- Holds eight foil-wrapped signal pairs in line with their solder lands on a small circuit card while a worker solders them by hand, and stays in the plug afterwards.
- Card: 1.0 thick, 14.6 high. Its rear edge is the datum and has a notch 2 wide at mid-height, straight-sided for 2 mm.
- Pairs: each 1.0 across; centres 2.8 and 5.2 either side of mid-height, 1.0 from the card's mid-plane on both faces. They come from a round cable about 22 behind the datum.
- Room: 8 across the card's faces, 16 in height; from 3 ahead of the datum to 10 behind it.
- No load beyond handling the wires; it must not feed a flame.
- Quantity: 1,200,000 a year.

This is a small insulating guide in large numbers, so I mould it in flame-retardant V0 polycarbonate. It is 14.6 x 5.6 at the cable's end and 4 mm long.

Eight separate 1 mm holes would need eight thin pins and careful threading. Two channels do the job, with one pair in each corner. They measure 4.3 x 3.4 where the wires enter and narrow to about 3.7 x 3.2 at the card, close round the 3.4 x 3.0 that four pairs take up. The ends lean 4 degrees, because the steel for the card's slot shuts against the channel pins there.

The slot is 1.1 wide and 2 deep, and the card's edge bottoms in it. A 1.9 mm web across the slot enters the card's notch and centres the piece within 0.1 mm in all, so the pairs line up with their lands without a jig. Glue holds it there.

The model, in CadQuery:

```python
"""Pair organiser. The card's rear edge bottoms in its slot, and the web across the slot centres it in the card's notch.

x runs along the card's height, y across its faces and z toward the cable. z = 0 is the end over the card; the card's rear edge, the datum, is at z = 2.
"""

import math
import cadquery as cq

DRAFT = 1
SHUT_DRAFT = 4  # where a tool's cavity shuts on its core
SHUT_SLOPE = math.tan(math.radians(SHUT_DRAFT))
CARD_T = 1
CARD_H = 14.6
FINGER_PITCH = 0.8
LANES = [k * FINGER_PITCH for k in (-6.5, -3.5, 3.5, 6.5)]
ORGANISER_W, ORGANISER_L, ORGANISER_SLOT = 5.6, 4, 2
KEY_W = 2
KEY_PLAY = 0.1
CHANNEL_W, CHANNEL_H, CHANNEL_R, CHANNEL_TAPER = 3.4, 4.3, 0.5, 0.2  # at the cable's end


def organiser_channels():
    """Two channels, with a pair in each of their corners; they widen toward the cable, where the pairs go in, most where the card's slot crosses them."""
    channels = cq.Workplane("XY")
    for lanes in (LANES[:2], LANES[2:]):
        sections = []
        for z, less in ((0, CHANNEL_TAPER), (ORGANISER_L, 0)):
            section = (
                cq.Sketch()
                .rect(CHANNEL_H - 2 * (ORGANISER_L - z) * SHUT_SLOPE, CHANNEL_W - less)
                .vertices()
                .fillet(CHANNEL_R - less / 2)
            )
            sections.append(section.moved(cq.Location((sum(lanes) / 2, 0, z))))
        channels = channels.union(cq.Workplane("XY").placeSketch(*sections).loft())
    return channels


slot = (
    cq.Workplane("XY")
    .rect(2 * CARD_H, CARD_T + KEY_PLAY)
    .extrude(ORGANISER_SLOT)
    .cut(cq.Workplane("XY").rect(KEY_W - KEY_PLAY, ORGANISER_W).extrude(ORGANISER_SLOT))
)

organiser = (
    cq.Workplane("XY")
    .workplane(offset=ORGANISER_L)
    .workplane(invert=True)
    .rect(CARD_H, ORGANISER_W)
    .extrude(ORGANISER_L, taper=DRAFT)
    .edges("not #Z")
    .fillet(CHANNEL_R)
    .cut(slot)
    .cut(organiser_channels())
)

result = organiser
```
